- Purpose: hold a tool block's angle on a robot wrist, by guiding a hardened ball between two flanks.
- Datum: the slot's floor in the aluminium wrist disc, z = 0; y along the slot.
- Pocket in that floor: 26.1 across, 18.5 along y, corners of radius 3.5, 10.5 deep. The part must not stand above the floor, nor strain the pocket.
- Ball: 15.984 to 15.990 in diameter, centred in the pocket at z −3, its flat end at z −6.5.
- The ball enters from above and may stand anywhere along y; across, it has 0.003 to 0.023 mm of play.
- Load: 0.87 kN across the slot, either way, giving 3300 MPa at the contact.
- About five tool changes a day, in dust and oil mist.
- Make 300 a year.

A contact pressure of 3300 MPa needs steel of about 60 HRC. I choose O1, milled from flat bar, hardened, then ground only where size matters: the two flanks and the two outer sides.

The gap is 16 mm wide, runs right through along y, and is 6.5 mm deep. With the top 0.5 mm below the floor, the ball's end clears the gap's floor by 0.5 mm. A 1 mm lead-in at 45° on each flank guides the ball in.

Each prong is 5 mm thick, and 0.87 kN acts 4 mm above its root. With the rounded corners counted, that bends it to 870 × 4 / 62 mm³ = 56 MPa; the roots have a radius of 1 mm.

Outside it is 26 × 18 × 10 mm. That leaves 0.05 mm on each ground side for a bond, which doesn't strain the pocket, and 0.25 mm at the ends, which stay as hardened. The bond must cure under a master block, which sets the gap in line with the slot; otherwise the part could set 0.05 mm to one side and turn every tool block with it. Corners of radius 4 clear the pocket's 3.5.

CAD program (CadQuery, mm):

```python
"""Index fork. Its underside lies on z = 0, its gap runs along y."""

import cadquery as cq

LEAD_IN = 0.5
FORK_W = 26  # across the slot
FORK_L = 18
FORK_H = 10
FORK_CORNER_R = 4
FORK_GAP = 16  # ground
FORK_GAP_DEPTH = 6.5
FORK_ROOT_R = 1
FORK_LEAD = 1

fork = (
    cq.Workplane("XY")
    .rect(FORK_W, FORK_L)
    .extrude(FORK_H)
    .edges("|Z")
    .fillet(FORK_CORNER_R)
    .faces("<Z")
    .edges()
    .chamfer(LEAD_IN)
)

# The gap, with round roots and a lead-in on each flank
gap = (
    cq.Workplane("XZ", origin=(0, 0, FORK_H))
    .rect(FORK_GAP, 2 * FORK_GAP_DEPTH)
    .extrude(FORK_L / 2, both=True)
    .edges("|Y")
    .fillet(FORK_ROOT_R)
)
lead = (
    cq.Workplane("XZ", origin=(0, 0, FORK_H))
    .polyline(
        [
            (-FORK_GAP / 2 - FORK_LEAD, 0),
            (-FORK_GAP / 2, -FORK_LEAD),
            (FORK_GAP / 2, -FORK_LEAD),
            (FORK_GAP / 2 + FORK_LEAD, 0),
        ]
    )
    .close()
    .extrude(FORK_L / 2, both=True)
)

result = fork.cut(gap).cut(lead)
```
